- Cushions a patient's calf in the rigid cradle of a leg exoskeleton.
- The cradle's inside, in section: a flat of 42 mm, a 90° bend of 48 mm radius, and a flat of 28 mm. It is 68 mm long along the leg, and its four corners are rounded to a radius of 6 mm.
- Two screw heads lie flush in the 42 mm flat, and skin must not touch them.
- The calf may press with 300 N for a moment, into the bend and the short flat.
- Sweat and wiping with disinfectant; it should be replaceable.
- Needed: ten a year.

300 N on the bend and the short flat, about 70 x 68 mm seen from the calf, is 63 kPa. That calls for a firm closed-cell foam, which also takes up no sweat and can be wiped.

I make it 6 mm thick. The inside radius becomes 42 mm, so little room is lost to the limb. The pad covers the cradle's full width and all three parts of its section, and has no holes: the screw heads disappear under it.

It starts as a rectangle with rounded corners, cut by laser from sheet, and is shaped over a form, so that it lies in the bend without trying to spring flat. Glue holds it in the cradle. The pad's four corners have the cradle's radius of 6 mm: square ones would stand 2.5 mm out past the cradle's, where a wiping cloth can catch and lift them. A worn pad is peeled off and a new one cut from the same sheet, with no mould to keep.

CAD program (CadQuery, mm):

```python
"""Calf pad."""

import cadquery as cq

CUFF_TOP = 21
CUFF_CORNER = 6  # the cradle's corners, which the pad's follow
PAD_T = 6
CALF_CUFF = dict(r=48, shell=68, lip=28)

r, side = CALF_CUFF["r"], 2 * CUFF_TOP
width, height = side + r, r + CALF_CUFF["lip"]

result = (
    cq.Workplane("XZ")
    .lineTo(side, 0)
    .tangentArcPoint((width, r), relative=False)
    .lineTo(width, height)
    .lineTo(width - PAD_T, height)
    .lineTo(width - PAD_T, r)
    .tangentArcPoint((side, PAD_T), relative=False)
    .lineTo(0, PAD_T)
    .close()
    .extrude(-CALF_CUFF["shell"])
    .edges("(|Z and <X) or (|X and >Z)")
    .fillet(CUFF_CORNER)  # the shortest edges run through the thickness, at the four corners
)
```
